This is the rear wall of a box, 62 mm wide, at the end of a moving beam; with a front wall it carries a lid on which a 0.39 kg stepper stands, whose belt runs sideways and drives with up to 31 N. From the middle of the wall's foot, with x to the right and z up, the floor has M4 screw holes at x = -3 and 22, and the lid lies at z = 63 with M4 screw holes at x = -16 and 16. Four M4 cap screws with 7 mm heads fix the beam inside the box and go in from behind, after this wall is in place, at x = -25 and -13, z = 9 and 31; a clip for the motor's lead needs an M4 thread in the rear face at x = -1.9, z = 46. One is needed, for indoor use.

The wall is a plain milled plate, 62 x 63 x 10 mm, in aluminium. Ten millimetres leaves 3 mm of metal on each side of an M4 thread in its edges, so floor and lid screw straight into it without brackets.

The 31 N is the difference between the belt's two runs; the shaft bears their sum. With each run tensioned to 31 N, so that neither falls slack, that is 62 N. If all of it came on the lid, it would make 62 x 63 = 3,910 N mm at the foot. Over screws 25 mm apart that is 156 N each, still little for an M4 screw in aluminium.

The beam's screws sit behind this wall, so four 8 mm holes pass both their 7 mm heads and the key. All four screws must go in before the belt and its pulley. Afterwards only the upper two can be reached with the box closed: the pulley's flanges come to x = -15.2 and the belt down to z = 10.5, in the way of the lower two, so both must first be moved clear. The clip's thread is blind, 7 mm deep, and does not break through to the belt's side. Both faces are flat, so the work is two faces and the threads in both ends.

The model, in OpenSCAD:

```openscad
// Right rear.

$fn = 96;
eps = 0.01;

THREAD = 4;
PITCH = 0.7;
TAP_DRILL = 3.3;
DRILL_POINT = 0.3;  // height of a 118 degree point over its diameter

CARRIAGE_H = 18;
CLIP_WALL = 1;
CLIP_LUG = 4.5;
CLIP_THREAD = 7;
LEAD_CLIP = 4.8;

// From a P-clip's seat to the middle of its loop.
function clip_lift(bore) = bore / 2 + CLIP_WALL;

// From a P-clip's screw to the middle of its loop.
function clip_reach(bore) = clip_lift(bore) + CLIP_LUG;

function span(width, middle = 0) = [middle - width / 2, middle + width / 2];

PROFILE = 30;
FOOT_AT = PROFILE + CARRIAGE_H;
FOOT_H = 27;
BLOCK_H = 17;
WALL_T = 10;
BEAM_H = 117;
PAD_L = 24;
PAD_ACROSS = span(12);
PAD_UP = span(22);
X_DRIVE_X = 169;
RIGHT_X = 163;
RIGHT_W = 62;
RIGHT_AT = FOOT_AT + FOOT_H + BLOCK_H;
RIGHT_WALL_H = 63;
RIGHT_SCREWS_X = span(32);
RIGHT_FLOOR_SCREWS_X = [-3, 22];
RIGHT_FLOOR_T = 5;
RIGHT_WALL_AT = RIGHT_AT + RIGHT_FLOOR_T;
RIGHT_PAD_X = -RIGHT_W / 2 + PAD_L / 2;
DRIVER_D = 8;

// A blind tapped hole, going down from its mouth at the origin.
module tapped(depth) {
    r = THREAD / 2;
    core = TAP_DRILL / 2;
    drilled = depth + 2 * PITCH;
    rotate_extrude()
        polygon([
            [0, eps], [r, eps], [r, -depth], [core, -depth],
            [core, -drilled], [0, -drilled - DRILL_POINT * TAP_DRILL]
        ]);
}

difference() {
    translate([-RIGHT_W / 2, -WALL_T / 2, 0])
        cube([RIGHT_W, WALL_T, RIGHT_WALL_H]);

    for (x = RIGHT_SCREWS_X)
        translate([x, 0, RIGHT_WALL_H])
            tapped(8);

    for (x = RIGHT_FLOOR_SCREWS_X)
        translate([x, 0, 0])
            rotate([180, 0, 0])
                tapped(8.5);

    // P-clip screw
    translate([X_DRIVE_X - RIGHT_X - clip_reach(LEAD_CLIP), WALL_T / 2, 46])
        rotate([-90, 0, 0])
            tapped(CLIP_THREAD);

    // driver's way to the beam
    for (x = PAD_ACROSS, z = PAD_UP)
        translate([RIGHT_PAD_X + x, 0, BEAM_H - RIGHT_WALL_AT + z])
            rotate([-90, 0, 0])
                cylinder(h = WALL_T + 2 * eps, d = DRIVER_D, center = true);
}
```
